In a pallet magazine, an upright air cylinder on each side lifts the stack of empty pallets. It has to be fixed to the conveyor's side plate, which is lower than the cylinder.

Heights are from the side plate's top edge.
- Side plate: 9.5 mm thick, 210 mm deep, flat outside.
- Cylinder: body 202 mm wide, 270 long, 92 thick, its upper end at +58.3. Four M8 x 100 screws pass right through it, 180 mm apart across, at +38.3 and -191.7.
- Only the outside is accessible once the conveyor stands.
- The cylinder can push with 3.0 kN. The stack sits on forks that it carries; they reach inward over the side plate, their tips 107 mm inside the cylinder's mounting face.
- The cylinder must come off for service.
- Wet hall; 60 a year.

The upper screws sit 38 mm above the side plate's edge, so the cylinder can't bolt straight to it. A backing plate, welded on the outside, reaches up to the cylinder's end.

It is 270 mm tall, as long as the cylinder body, and 208 wide, which leaves 14 mm outside each screw. The M8 x 100 screws keep 8 mm after the 92 mm body. With no access behind, the threads must be in the plate, and 12.7 mm holds all of that 8 mm.

A full push at the fork tips tips the cylinder's top inward with 3,000 x 107 = 321 N m. Its upper end then bears on the plate, and the lower pair of screws, 250 mm below, holds it with 1,280 N. At the side plate's edge that bends this plate by 1,280 x 58.3 = 75 N m on 5,590 mm³, about 13 MPa. I laser cut it from 304, then drill and tap it in a jig; the side plate is stainless too.

The model, in FreeCAD:

```python
"""Lifter plate, drawn lying down. In place +X points up: x = 0 is its upper end, 58.3 above the side plate's top edge. The cylinder bears on z = 0."""

import FreeCAD as App
import Part
from FreeCAD import Vector


def grid(first, second):
    return [(u, v) for u in first for v in second]


def both(half, middle=0):
    return (middle - half, middle + half)


T13 = 12.7
# air cylinder with two guide rods and a tool plate
length = 270
bolts = 180

width = bolts + 2 * 14
plate = Part.makeBox(length, width, T13, Vector(-length, -width / 2, -T13))

guided_holes = grid((-20, 20 - length), both(bolts / 2))
holes = [Part.makeCylinder(8 / 2, T13 + 2, Vector(x, y, -T13 - 1)) for x, y in guided_holes]

result = plate.cut(holes)
Part.show(result)
```
